- Seals the wiring chamber of a limit switch against coolant, oil and 0.1 bar of water (IP67), −10 to +80 °C.
- It has two leaks to close: the joint to a removable cover, and a seam above it between the case and the switch base.
- All outlines are rectangles about one centre, with corner radii of 2.7 outside both seats, 1.8 inside the ledge, 1.7 on the base, and 1.5 on its plug and inside the lower seat; heights are from the upper seat.
- Upper seat, at 0: the case's ledge, 41.4×15.4 mm outside and 39.6×13.6 inside. The base fills it to 39.4×13.4, level with the ledge.
- A plug on the base, 36.8×10.4, projects down through the gasket.
- Lower seat, on the cover, at −1.7: 41.4×15.4 outside, 37×10.6 inside.
- The base has 0.2 of play downward. The gasket must keep it pushed up.
- Fitters open the cover to wire the switch.
- 100,000 a year.

One ring can close both leaks if it is flat on one side and narrow on the other. It is compression moulded in NBR, which stands oil and coolant, at 50 Shore A.

The upper part is a flat band 0.8 thick and 2 wide, 41.2 × 15.2 outside. It lies across the seam and rests on both case and base. Below it a bead 1.4 high presses on the cover. The bead is 1.2 wide at its root and tapers, so a light closing force is enough to squeeze it.

Free, the gasket is 2.2 high; closed, it has 1.7. That is a squeeze of 23%. Its section is about 2.8 mm² in a space of at least 1.7 × 2.3 = 3.9 mm², so the rubber has somewhere to go.

The bead sits 0.3 outside the ledge's inner edge and 0.9 inside it. Most of its push therefore goes into the base and holds it up, while the rest keeps the band tight on the case.

CAD program (OpenSCAD, mm):

```openscad
// Gasket.

$fn = 96;

ROOM_L = 39.6;
ROOM_W = 13.6;
ROOM_R = 1.8;
LEDGE_W = 0.9;
FIT = 0.1;
GASKET_T = 0.8;
BEAD_H = 1.4;
BEAD_W = 1.2;
BEAD_OUT = 0.3;

eps = 0.01;

// block on the room's corner centres, with corner radius r1 at the bottom and r2 at the top
module rounded_block(r1, r2, height) {
    hull()
        for (x = [-1, 1], y = [-1, 1])
            translate([x * (ROOM_L / 2 - ROOM_R), y * (ROOM_W / 2 - ROOM_R), 0])
                cylinder(r1 = r1, r2 = r2, h = height);
}

// ring along the room's outline, both walls leaning into the material by taper
module ring(out, inward, height, taper = 0) {
    lean = tan(taper);
    difference() {
        rounded_block(ROOM_R + out, ROOM_R + out - height * lean, height);
        translate([0, 0, -eps])
            rounded_block(ROOM_R - inward - eps * lean,
                          ROOM_R - inward + (height + eps) * lean,
                          height + 2 * eps);
    }
}

// drawn free: flat across the seam of case and base, with a bead toward the terminal cover, mostly under the base
// z = 0 is the band's underside, 0.8 below the upper seat
union() {
    ring(LEDGE_W - FIT, 1.2, GASKET_T);
    mirror([0, 0, 1])
        ring(BEAD_OUT, BEAD_W - BEAD_OUT, BEAD_H, 15);
}
```
